A lifting link, a steel tube 108 mm across with a 4.5 mm wall, needs an attachment on each side for a swinging eye. Measured from the tube's middle, the travel stop's eye is centred 143 mm to one side and a catch damper's eye 156 mm to the other. Both eyes are 25 mm thick and turn on hardened shoulder screws with a shoulder of 20 x 40 mm and an M16 thread 22 mm long. The stop can load its eye with 23 kN across the axis when the arm rests without air, and the damper its own with 18 kN. One is needed per machine, 60 a year, for indoor use.

Both eyes share an axis, so one bar right through the tube replaces two brackets, and the tube's two walls hold it. I turn it from 50 mm S355 bar and weld it in.

The stop's eye governs: 23 kN x (143 - 54) mm = 2.05 kN m at the tube's side, or 167 MPa. A 40 mm bar would see 326 MPa, too near the 345 MPa at which S355 of that thickness yields.

The bar is 273.6 mm long and ends 0.2 mm short of each eye, so the eyes swing freely. Each end has a 20 mm counterbore, 14.6 mm deep, for the part of the shoulder that the eye doesn't use. The shoulder then carries the side load, and the M16 thread behind it only clamps. That thread is 26 mm deep for the screw's 22.

The model, in build123d:

```python
"""Stop stud. It runs through the link, with the stop's eye at one end and the damper's at the other. Their shoulder screws are carried in counterbores."""

import math
from functools import cache
from build123d import *

CHAMFER = 0.5
PITCH = {4: 0.7, 5: 0.8, 6: 1, 8: 1.25, 10: 1.5, 12: 1.75, 16: 2}
SOCKET, SOCKET_H = {3: 8, 4: 9, 6: 12, 12: 20}, 12  # push-in ports: outside diameter by tube, height
MAINS = 12  # an air tube's outside diameter; the valve tables and ports in this program don't shape the stud
CHEEK_Y = 110
CHEEK_T = 15
CHEEK_OUT = CHEEK_Y + CHEEK_T
STOP_BLOCK = (44, 34, 82)
FORK_PLAY = 1
STOP_Y = CHEEK_OUT + FORK_PLAY + STOP_BLOCK[1] / 2
STOP_STUD_D = 50
EYE_T = 25
EYE_PLAY = 0.2
SHOULDER_D, SHOULDER_L, SHOULDER_THREAD = 20, 40, 22  # ISO 7379 with an M16 thread
DAMPER_Y = 156
VALVES = {
    "Supply check": (72, 30, 30, 0, (MAINS, MAINS)),
    "Manifold": (122, 24, 20, 0, (6, 6, 6, 3, 3, 3)),
    "Signal manifold": (94, 16, 20, 0, (3, 3, 3, 3, 3, 3, 3)),
    "Pilot regulator": (64, 50, 50, 26, (3, 3)),
    "Shuttle valve": (80, 18, 20, 0, (3, 3, 3, 3)),
    "Flow amplifier": (124, 76, 60, 42, (MAINS, 3, MAINS, MAINS)),
    "Lowering valve": (96, 36, 30, 0, (MAINS, 3, 3)),
    "Sensing valve": (80, 38, 30, 14, (3, 3, 3, 3)),
    "Changeover valve": (80, 20, 30, 0, (3, 3, 3, 3, 3)),
    "Brake valve": (92, 26, 30, 0, (3, 6, 6, 6)),
    "Tilt valve": (110, 26, 30, 0, (3, 6, 6, 6, 3)),
    "Limit valve": (76, 34, 30, 10, (3, 3, 3, 3)),
    "Magnet valve": (104, 22, 30, 0, (3, 4, 6, 4, 3)),
    "Two-hand valve": (68, 30, 30, 0, (3, 3, 3)),
    "Pilot valve": (76, 20, 30, 0, (3, 3, 3, 3)),
    "Tilt regulator": (64, 28, 30, 12, (3, 3, 3)),
}
VALVE_END = 6  # from each end to a screw
BOX_WALL = 3
BOX_VALVES = {"Manifold": [(0, 68)], "Signal manifold": [(72, 36)], "Limit valve": [(-66, 32)], "Tilt valve": [(-34, -10)],
              "Two-hand valve": [(62, -8)], "Magnet valve": [(-36, -52)], "Pilot valve": [(64, -50)], "Tilt regulator": [(0, -83)]}


def tan(a):
    return math.tan(math.radians(a))


Z = Vector(0, 0, 1)
DOWN = (Align.CENTER, Align.CENTER, Align.MAX)
CUT = Mode.SUBTRACT


def facing(x, y, z, way):
    """A place whose z points along way."""
    return Location(Plane((x, y, z), z_dir=way))


def stepped(outside, bore=(), ease=CHAMFER):
    """Half section of a round piece from its steps (diameter, from z, to z), with chamfered edges; two diameters make a cone."""
    def run(items):
        return [(d / 2, z) for size, *ends in items for d, z in zip(size if isinstance(size, tuple) else (size, size), ends)]
    corners = run(outside) + run(bore or [(0, outside[0][1], outside[-1][2])])[::-1]
    corners = [Vector(p) for p in dict.fromkeys(corners)]
    points = []
    for before, here, after in zip(corners[-1:] + corners, corners, corners[1:] + corners[:1]):
        a, b = here - before, after - here
        size = min(ease, a.length / 3, b.length / 3)
        square = here.X > 0 and a.normalized().cross(b.normalized()).Z > 0.999
        points += [here - a.normalized() * size, here + b.normalized() * size] if square and ease else [here]
    with BuildSketch(Plane.XZ) as half:
        Polygon(*points, align=None)
    return half.sketch


@cache
def thread_hole(d, depth, pitch=None, drilled=None):
    """What a blind tapped hole takes away below z = 0: the thread, the tap's room and the drill's point."""
    pitch = pitch or PITCH[d]
    core, floor = round(d - pitch, 1), -(drilled or depth + round(2 * pitch))
    with BuildPart() as hole:
        revolve(stepped([((0, core), floor - core / 2 / tan(59), floor), (core, floor, -depth), (d, -depth, 0)], ease=0), Axis.Z)
    return hole.part


def drill(d, places, depth=None):
    """Plain holes in the piece that is being built, right through unless a depth is given."""
    with Locations(*places):
        if depth:
            Cylinder(d / 2, depth, align=DOWN, mode=CUT)
        else:
            Hole(d / 2)


def tap(d, depth, places, pitch=None, drilled=None):
    """Blind tapped holes in the piece that is being built."""
    with Locations(*places):
        add(thread_hole(d, depth, pitch, drilled), mode=CUT)


def valve_ports(name):
    """Feet of a valve's ports, in a row between its screws; a knob moves the row to the far edge."""
    length, wide, high, knob, tubes = VALVES[name]
    pitch = (length - 4 * VALVE_END) / len(tubes)
    return [Pos((k - (len(tubes) - 1) / 2) * pitch, wide / 2 - SOCKET[max(tubes)] / 2 - 2 if knob else 0, high) for k in range(len(tubes))]


def lifted(places, z):
    return [place * Pos(0, 0, z) for place in places]


def ports(name, valves, floor, k=0):
    """The mouths of a valve that stands in an enclosure."""
    return [Pos(*valves[name][k], floor + SOCKET_H) * port for port in valve_ports(name)]


supply, run, limit, tilting, two_hand, gripping, unloading, capping = [ports(name, BOX_VALVES, BOX_WALL) for name in BOX_VALVES]

near, far = [y - EYE_T / 2 - EYE_PLAY for y in (STOP_Y, DAMPER_Y)]
faces, seat = [facing(0, 0, near, Z), facing(0, 0, -far, -Z)], SHOULDER_L - EYE_T - 2 * EYE_PLAY
with BuildPart() as stud:
    revolve(stepped([(STOP_STUD_D, -far, near)]), Axis.Z)
    drill(SHOULDER_D, faces, seat)
    tap(16, SHOULDER_THREAD + 4, lifted(faces, -seat))

result = stud.part
```
